Two carbon brushes are carried over a ring transformer's track by one arm, which a motor swings ±85°. Heights are from the track, radii from the arm's axis.

- Drive: a steel flange 32 mm across at height 32 mm, with a spigot 9.8 mm wide and 4 mm high, and M4 threads 11 mm to each side, square to the line of the brushes.
- Each brush hangs on a metal leaf 20 mm wide. The leaf starts at radius 20 mm, lies at height 40 mm, and has M4 screws at 27 and 40 mm. The brush pushes back with 4.9 N at 99 mm.
- The brushes differ by up to 271 V. Keep live metal 5.5 mm from the shaft.
- Two limit switches have rollers at ±95° from mid travel, at height 14 mm. Free, they reach out to radius 58.7 mm. Press each inward before 85°, hold it to 87°, and leave both free in mid travel.
- A fixed plate lies at height 8.8 mm.
- The brushes' flexible leads must leave the arm at height 90 mm, by a clip with a 4.2 mm tapping screw.
- Yearly: 4,500.

One moulding can be beam, insulator, switch cam and lead support at once. Phenolic insulates and keeps its shape in the heat by the brushes. At 4,500 a year, a compression mould pays. It parts at the beam's underside and opens in one straight pull.

The beam is 123 mm long, 34 mm wide and 8 mm thick. The recess and screw holes leave it weakest in the middle, where 4.9 x 99 = 485 N mm on 180 mm³ gives 2.7 MPa. The inner leaf nuts stay 7 mm from the steel flange.

Under one end a dog reaches down 22 mm, to 1.2 mm above the plate. It passes outside the rollers and pushes them in. Its inner face holds a switch down over ±10°, at a radius of about 56 mm, between two ramps.

The mast is 50 mm high and 12 mm thick at its root. A 3.7 mm pilot hole in its top takes the clip's screw.

The model, in build123d:

```python
"""Brush arm. Insulating beam; the dog under one end works the limit switches, and the mast on it holds the leads."""

from build123d import *

CLEAR = {3: 3.4, 4: 4.5, 5: 5.5, 6: 6.6, 8: 9}
DRAFT, PIN_DRAFT = 1, 0.6  # moulded walls and holes
HUB_SPIGOT = 10
HUB_SCREW_Y = 11
HUB_SPIGOT_H = 4
ARM_Z, ARM_T, ARM_R, ARM_W = 32, 8, 61.5, 34
ARM_TOP = ARM_Z + ARM_T
ARM_SCREWS = [27, 40]
DOG_R, DOG_DWELL, DOG_RAMP_X, DOG_H = 56, 10, 57, 22  # it holds a limit switch down, which brakes the motor before a brush leaves its half winding
MAST_AT, MAST_D, MAST_H, MAST_PILOT = (-11.5, 10.5), 12, 50, (3.7, 13)  # carries the brush leads' clip high over the brush holders
SIDES = (-1, 1)

with BuildPart() as arm:
    with BuildSketch(Plane.XY.offset(ARM_Z)) as beam:
        Circle(ARM_R)
        Rectangle(3 * ARM_R, ARM_W, mode=Mode.INTERSECT)
    extrude(amount=ARM_T, taper=DRAFT)
    with BuildSketch(Plane.XY.offset(ARM_Z)):  # a dwell between two ramps
        with BuildLine():
            dwell = CenterArc((0, 0), DOG_R, -DOG_DWELL, 2 * DOG_DWELL)
            Polyline(dwell @ 1, (DOG_RAMP_X, ARM_W / 2), (2 * ARM_R, ARM_W), (2 * ARM_R, -ARM_W), (DOG_RAMP_X, -ARM_W / 2), dwell @ 0)
        make_face()
        add(beam.sketch_local, mode=Mode.INTERSECT)
    extrude(amount=-DOG_H, taper=DRAFT)
    with BuildSketch(Plane.XY.offset(ARM_TOP)):
        with Locations(MAST_AT):
            Circle(MAST_D / 2)
    extrude(amount=MAST_H, taper=DRAFT)
    with BuildSketch(Plane.XY.offset(ARM_TOP + MAST_H)):
        with Locations(MAST_AT):
            Circle(MAST_PILOT[0] / 2)
    extrude(amount=-MAST_PILOT[1], taper=PIN_DRAFT, mode=Mode.SUBTRACT)
    with BuildSketch(Plane.XY.offset(ARM_Z)):
        Circle(HUB_SPIGOT / 2)
    extrude(amount=HUB_SPIGOT_H + 0.5, taper=PIN_DRAFT, mode=Mode.SUBTRACT)
    with BuildSketch(Plane.XY.offset(ARM_Z)):
        with Locations(*[(0, s * HUB_SCREW_Y) for s in SIDES], *[(s * r, 0) for s in SIDES for r in ARM_SCREWS]):
            Circle(CLEAR[4] / 2)
    extrude(amount=ARM_T, taper=-PIN_DRAFT, mode=Mode.SUBTRACT)

result = arm.part
```
